A 5 mm ABS tray catches leaks above a robot's electronics, and this outlet takes them into a soft hose of 8 mm bore below. The tray has an 8.2 mm hole for it, and its lowest rim is 24 mm above its upper face. The worst steady leak is the full flow of a pump, 1 litre a minute of dilute hydrogen peroxide, and it must drain before the tray spills over. Nothing may stand above the tray's face, or a puddle would remain. A year's production takes 150.

One litre a minute through a 6 mm bore runs at 0.59 m/s. With an entry loss of half the velocity head, that takes about 27 mm of head. The spout is 20 mm long and supplies most of it, so water stands only 7 or 8 mm deep in the tray, if the hose runs freely. A 4 mm bore would need about 135 mm and flood the tray.

The outside is 8 mm, to enter the hole and the hose, and the wall is 1 mm. With its top flush in the tray, 15 mm project below for the hose. The hose's bore is no smaller than the spout, so it doesn't grip by itself, and its own weight and the water's could draw it off above the electronics. A bought spring clip to suit the hose's 10 mm outside therefore holds it on the spout. The clip is at most 8 mm wide, so all of it bears on the 15 mm, and it goes on before the tray is lowered over the electronics, while the joint is open to reach.

Sawn ABS tube is enough. It cements to the ABS tray, and with the hose clipped there is no load that would call for a barb or a flange.

CAD program (build123d, mm):

```python
"""Spout."""

from build123d import *

SPOUT_D = 8
SPOUT_WALL = 1
SPOUT_L = 20  # 5 in the tray, 15 for the hose and its spring clip


def rod(d, z0, z1, at=((0, 0),), mode=Mode.ADD):
    with Locations(*[(x, y, z0) for x, y in at]):
        Cylinder(d / 2, z1 - z0, align=(Align.CENTER, Align.CENTER, Align.MIN), mode=mode)


def bore(d, z0, z1, at=((0, 0),)):
    rod(d, z0, z1, at, Mode.SUBTRACT)


d = SPOUT_D
wall = SPOUT_WALL
length = SPOUT_L

with BuildPart() as part:
    rod(d, 0, length)
    bore(d - 2 * wall, 0, length)

result = part.part
```
